A robot's power and signal cables arrive at a sheet-metal box behind its base. This part closes the box and carries the connectors. It is wired together with the cable loom on the bench and must come off with it.

- Box wall: 326 × 210 mm, with a central opening of 272 × 164.
- Ten M5 threads in the wall, from the opening's centre: at ±49 and ±147 across with ±92 up, and at ±147 across on the centre line.
- A 1 mm rubber gasket lies between wall and part.
- Three upright bulkhead connectors, each 43 × 140 mm with a lever 46 wide. Each needs a 35 × 112 window and four M4 screws at 32 × 130.
- Connector screws are driven from outside, with no loose nuts behind.
- Dusty hall, 0 to 45 °C; edges are handled in service.
- 3,000 a year.

The part is flat with many openings, so it is laser-cut from DC01 sheet and painted.

It measures 316 × 204 mm. That overlaps the opening by 22 mm at the ends and 20 mm above and below, which gives the gasket a land with the M5 holes inside it. At 3 mm it is 3.4 times as stiff as 2 mm sheet, since stiffness goes with thickness cubed, so it presses the gasket more evenly between screws.

The connectors stand at 60 mm pitch, which leaves 14 mm between levers. Their 140 mm length stays within the 164 mm opening, so the wiring and nuts behind them clear the box wall.

The twelve connector holes are 5.4 mm, for M4 clinch nuts. These are pressed in before wiring, so nobody has to hold a nut behind the plate. The ten fixing holes are 5.5 mm. Both outer rims are chamfered 0.5 mm for the hand.

CAD program (CadQuery, mm):

```python
"""Connector plate."""

import cadquery as cq


def grid(us, vs):
    return [(u, v) for u in us for v in vs]


CLEARANCE = {4: 4.5, 5: 5.5, 6: 6.6, 8: 9, 10: 11, 12: 13.5, 16: 17.5}
LEAD_IN = 0.5
BOX_PLATE = (316, 204, 8)
BOX_PLATE_SHEET = 3
BOX_PLATE_SCREWS = [*grid((-147, -49, 49, 147), (-92, 92)), *grid((-147, 147), (0,))]
BOX_CONNECTORS = (-60, 0, 60)
SIZE_24B = {"length": 140, "screws": 130, "window": 112}  # of a rectangular connector, along it
CONNECTOR_SCREWS = 32
CONNECTOR_WINDOW = 35
CLINCH_NUT_SHANK = 5.4


def connector_screws(housing, places):
    return [(u + su * CONNECTOR_SCREWS / 2, sv * housing["screws"] / 2) for u in places for su, sv in grid((-1, 1), (-1, 1))]


def connector_windows(housing, places):
    return (
        cq.Workplane("XY")
        .pushPoints([(u, 0) for u in places])
        .rect(CONNECTOR_WINDOW, housing["window"])
        .extrude(BOX_PLATE_SHEET)
        .edges("|Z")
        .fillet(4)
    )


width, height, radius = BOX_PLATE

result = (
    cq.Workplane("XY")
    .box(width, height, BOX_PLATE_SHEET, centered=(True, True, False))
    .edges("|Z")
    .fillet(radius)
    .faces("<Z or >Z")
    .edges()
    .chamfer(LEAD_IN)
    .cut(connector_windows(SIZE_24B, BOX_CONNECTORS))
    .copyWorkplane(cq.Workplane("XY", origin=(0, 0, BOX_PLATE_SHEET)))
    .pushPoints(connector_screws(SIZE_24B, BOX_CONNECTORS))
    .hole(CLINCH_NUT_SHANK)
    .copyWorkplane(cq.Workplane("XY", origin=(0, 0, BOX_PLATE_SHEET)))
    .pushPoints(BOX_PLATE_SCREWS)
    .hole(CLEARANCE[5])
)
```
